A clevis pin on a food machine has to stay in under vibration, yet come out by hand without tools. Design the clip that holds it.

The fork is 32 mm square, and its rear face is the datum. The pin's axis is at 64 mm, and the pin's 6 mm tail comes out of one side face, 16 mm from the centre line, to be riveted to your clip. Behind the square part the fork has a round neck, 26 mm in diameter, from 2 to 24 mm. A jam nut sits behind the datum and must stay clear.

The clip bears no thrust, only the pin's own weight and shaking. It is opened often and washed daily. Quantity: 400 a year.

To open often without taking a set, the clip is 0.8 mm spring strip in stainless 301. The blank is laser-cut and formed round a mandrel; 400 a year doesn't call for a press tool.

A flat strap, 8.5 mm wide near the band and wider towards the pin, lies against the fork's side. It ends in an eye of 10 mm radius with a 6.2 mm hole for the pin's tail.

At the other end a 17 mm wide band, from 4 to 21 mm, wraps 195 degrees round the neck. That is past the middle, so it has to spring open to come off. The band's inner radius is 14.4 mm, set off centre: it starts flush with the fork's side and presses on the neck's far side with 0.2 mm of interference.

The free end flares out by 35 degrees. This guides it on to the neck and gives a finger something to pull.

CAD program (CadQuery, mm):

```python
"""Pin clip."""

import math

import cadquery as cq

FORK_W = 32
FORK_ROOT = 32
PIN_Z = 64
RIVET_D = 6
CLIP_T = 0.8
CLIP_HOLE = RIVET_D + 0.2
CLIP_EYE_R = 10
CLIP_BAND = (4, 21)  # along the neck
CLIP_STRAP = (1, 9.5)  # across, where the strap leaves the band
CLIP_LIP = 11.5
CLIP_CORNER = 1.5
CLIP_R, CLIP_WRAP = 14.4, 195
CLIP_LAND, CLIP_FLARE_R, CLIP_FLARE, CLIP_TAIL = 1, 3.2, 35, 2


def clip_strap():
    """The flat part of the clip: X runs along the clevis, Y up."""
    plane = cq.Plane(origin=(FORK_W / 2 + CLIP_T, 0, 0), xDir=(0, 0, 1), normal=(-1, 0, 0))
    strap = (
        cq.Workplane(plane)
        .polyline([(CLIP_BAND[0], 0), (CLIP_BAND[1], 0), (CLIP_BAND[1], CLIP_STRAP[0]), (FORK_ROOT, CLIP_STRAP[0]), (PIN_Z, -CLIP_STRAP[1]), (PIN_Z, CLIP_STRAP[1]),
                   (CLIP_BAND[1], CLIP_STRAP[1]), (CLIP_BAND[1], CLIP_LIP), (CLIP_BAND[0], CLIP_LIP)])
        .close()
        .extrude(CLIP_T)
        .edges("|X and >Y")
        .fillet(CLIP_CORNER)
    )
    eye = cq.Workplane(plane).center(PIN_Z, 0).circle(CLIP_EYE_R).extrude(CLIP_T)
    hole = cq.Workplane(plane).center(PIN_Z, 0).circle(CLIP_HOLE / 2).extrude(CLIP_T)
    return strap.union(eye).cut(hole)


def polar(center, radius, angle):
    """The point at a radius and an angle in degrees from a center."""
    a = math.radians(angle)
    return (center[0] + radius * math.cos(a), center[1] + radius * math.sin(a))


middle = CLIP_R + CLIP_T / 2
wrap_center = (FORK_W / 2 - CLIP_R, 0)
flare_center = polar(polar(wrap_center, middle + CLIP_FLARE_R + CLIP_T / 2, -CLIP_WRAP), CLIP_LAND, -CLIP_WRAP - 90)


def band_side(wrap_r, flare_r):
    """Points along one side of the band, from the strap to the tip of the tail."""
    flare_end = polar(flare_center, -flare_r, CLIP_FLARE - CLIP_WRAP)
    return [
        polar(wrap_center, wrap_r, 0),
        polar(wrap_center, wrap_r, -CLIP_WRAP / 2),
        polar(wrap_center, wrap_r, -CLIP_WRAP),
        polar(flare_center, -flare_r, -CLIP_WRAP),
        polar(flare_center, -flare_r, CLIP_FLARE / 2 - CLIP_WRAP),
        flare_end,
        polar(flare_end, CLIP_TAIL, CLIP_FLARE - CLIP_WRAP - 90),
    ]


outer = band_side(CLIP_R + CLIP_T, CLIP_FLARE_R)
inner = band_side(CLIP_R, CLIP_FLARE_R + CLIP_T)

# the band wraps under the neck and springs over its middle
band = (
    cq.Workplane("XY", origin=(0, 0, CLIP_BAND[0]))
    .moveTo(*outer[0])
    .threePointArc(outer[1], outer[2])
    .lineTo(*outer[3])
    .threePointArc(outer[4], outer[5])
    .lineTo(*outer[6])
    .lineTo(*inner[6])
    .lineTo(*inner[5])
    .threePointArc(inner[4], inner[3])
    .lineTo(*inner[2])
    .threePointArc(inner[1], inner[0])
    .close()
    .extrude(CLIP_BAND[1] - CLIP_BAND[0])
)

result = clip_strap().union(band)
```
